Each valve's front cover has a spare bay for a control that this version lacks. A pad must fill it and leave a smooth front.
- Measure height z from the cover's underside, in mm.
- The bay is 10.4 long, with its floor at z 7.6. It runs across the cover's whole width and is open at both sides.
- A rail runs through it: 7.8 wide, top at z 10.5, narrowing to 6.8 below z 8.5.
- The cover's front is an arc, z 11 at its edges and 12.2 in the middle, over a width of 14, of which the cover takes the middle 13.8.
- The pad goes on by hand from the front, without screws or glue, and stays on when brushed against.
- No other load; oil mist, -5 to 50 °C.
- 160,000 a year.

Nothing loads the pad, so the rail can hold it by a snap. Acetal is springy enough for short legs and stands oil; injection moulding makes the piece in one shot.

The section is a roof on two legs. The legs run 0.12 mm clear of the rail's sides, and their barbs reach 0.38 mm under each lip. Sloping faces below the barbs spread the legs as the pad is pressed on. The feet end 0.2 mm above the bay's floor and the roof lies 0.2 mm above the rail, so neither stops the barbs from closing.

The top follows the cover's arc, so the front stays even across the cover. The pad is 10.2 mm long and leaves 0.1 mm at each end of the bay. It is 9.8 mm wide over the legs, which are 0.9 mm thick. Both halves taper by 0.5° from the middle, where the mould parts.

A roof no wider than the legs would leave a groove (13.8 - 9.8) / 2 = 2 mm wide and over 3 mm deep at each side. So the roof overhangs the legs and is 13.6 mm wide, which leaves 0.1 mm at each side of the cover. The underside of the overhangs is at z 10.3, which makes their edges nearly 0.8 mm thick. Below them the legs have room to spread.

CAD program (CadQuery, mm):

```python
"""Blank pad."""

import math

import cadquery as cq

PITCH = 14
CROWN = 1.2
DEPTH = 88  # from the valve's back to the edges of the cover's front; BODY_TOP is the cover's underside, from the same back
BODY_TOP = 77
COVER_T = DEPTH - BODY_TOP
PAD_BAY = (23.7, 34.1)
BAY_FLOOR = 7.6
RAIL_W = 7.8
RAIL_TOP = 10.5
RAIL_NECK = 6.8
RAIL_LIP = 8.5
CLIP_PLAY = 0.12
SLIDER_W = 9.8
ROOF = RAIL_TOP + 0.2
PAD_W = 13.6  # across the roof; across the legs it is SLIDER_W
EAVE = 10.3  # the underside of the roof's overhangs

DRAFT = 0.5
HALF = (PAD_BAY[1] - PAD_BAY[0] - 0.2) / 2


def drafted(points):
    """Half the pad's length of a section in y and z that narrows toward the end by the draft angle."""
    return cq.Workplane("YZ").polyline(points).close().extrude(HALF, taper=DRAFT)


def crown():
    """The round that bounds the cover's front, narrowing toward the end by the draft angle."""
    radius = ((PITCH / 2) ** 2 + CROWN ** 2) / (2 * CROWN)
    slope = math.tan(math.radians(DRAFT))
    start, end = -1, HALF + 1
    return (
        cq.Workplane("XY", origin=(0, 0, COVER_T + CROWN - radius))
        .polyline([(start, 0), (end, 0), (end, radius - end * slope), (start, radius - start * slope)])
        .close()
        .revolve(360, (0, 0, 0), (1, 0, 0))
    )


# a crowned roof on two legs whose barbs snap under the rail's lips
inside, barb, foot = RAIL_W / 2 + CLIP_PLAY, RAIL_NECK / 2 + CLIP_PLAY, BAY_FLOOR + 0.2
side = SLIDER_W / 2
middle = (inside + side) / 2
edge = PAD_W / 2

roof = drafted([(-edge, ROOF), (edge, ROOF), (edge, PITCH), (-edge, PITCH)]).intersect(crown())

# thickens the roof's overhang, outside the leg
eave = drafted([(middle, EAVE), (edge, EAVE), (edge, ROOF + 0.2), (middle, ROOF + 0.2)])

leg = drafted([(inside, foot), (side, foot), (side, ROOF + 0.3), (inside, ROOF + 0.3)])
hook = drafted([(inside, foot), (middle, foot), (middle, RAIL_LIP - 0.03), (barb, RAIL_LIP - 0.03), (barb, RAIL_LIP - 0.3)])
legs = leg.union(hook).union(eave).mirror("XZ", union=True)

pad = roof.union(legs).mirror("YZ", union=True)

result = pad
```
